An air cylinder turns a gripper over a water tank, and each of its two ends hinges on a pin that stands on one side of a steel lug; 40 pins are needed a year. The lug is 12 mm thick with a 13.5 mm hole. The cylinder's eye is 21 mm wide with a 16 mm lined bore, must swing freely clear of the lug, and pulls or pushes across the pin with 1.2 kN. It is hosed down daily, and the eye must come off without loosening the pin.

Since only one lug carries it, the pin has to stand up like a post. I turn it in one piece from stainless 304. An M12 stud passes through the lug and takes a nut, and a 24 mm collar seats on the lug's face.

The collar is 4 mm high and keeps the eye off the lug. Above it the journal is 15.95 mm across and 22 mm long, so a 21 mm eye keeps 1 mm of end play. The eye's middle lies 15 mm above the lug, and the force tips the pin with 1.2 kN x 15 mm = 18 N m. The clamped collar takes this, so the stud must be tightened well. A pin that is round all over would turn with its nut, so I mill two flats on the collar, 19 mm across. A spanner holds it there while the nut is tightened, before the eye goes on. At the journal's root the stress is only 1,200 x 11 / 398 = 33 MPa.

An M8 thread in the free end takes a screw and large washer. They retain the eye and come off without touching the nut.

CAD program (CadQuery, mm):

```python
"""Swivel pin. Its collar bears on the lug at z = 0; a washer and a screw keep the cylinder's eye on it."""

import cadquery as cq

PITCH = {4: 0.7, 5: 0.8, 6: 1.0, 8: 1.25, 10: 1.5, 12: 1.75, 14: 2.0, 16: 2.0, 20: 2.5}
LEAD = 0.5  # lead-in chamfer
SWIVEL_LUG, SWIVEL_COLLAR = (110, 50, 12), (24, 4)
SPANNER_FLATS = 19  # across the collar, to hold the pin while its nut is tightened
EYE_W = 21
PIN_D = 16


def tap(size, depth, top):
    """A blind thread down from z = top, with its core hole three pitches deeper and the drill's point."""
    pitch = PITCH[size]
    core = round(size - pitch, 1)
    bottom = top - depth - 3 * pitch
    return turned(
        (0, top),
        (size, top),
        (size, top - depth),
        (core, top - depth),
        (core, bottom),
        (0, bottom - 0.3 * core),
    )


def turned(*points):
    """A solid turned about z, its half section through (diameter, z)."""
    return (
        cq.Workplane("XZ")
        .polyline([(d / 2, z) for d, z in points])
        .close()
        .revolve(360, (0, 0), (0, 1))
    )


(collar, high), d, end = SWIVEL_COLLAR, PIN_D - 0.05, -SWIVEL_LUG[2] - 18
top = high + EYE_W + 1

pin = turned(
    (0, end),
    (9.6, end),
    (12, end + 1.2),
    (12, 0),
    (collar, 0),
    (collar, high),
    (d, high),
    (d, top - LEAD),
    (d - 1, top),
    (0, top),
)
flats = (
    cq.Workplane("XY")
    .rarray(SPANNER_FLATS + collar, 1, 2, 1)
    .rect(collar, collar)
    .extrude(high)
)

result = pin.cut(flats).cut(tap(8, 18, top))
```
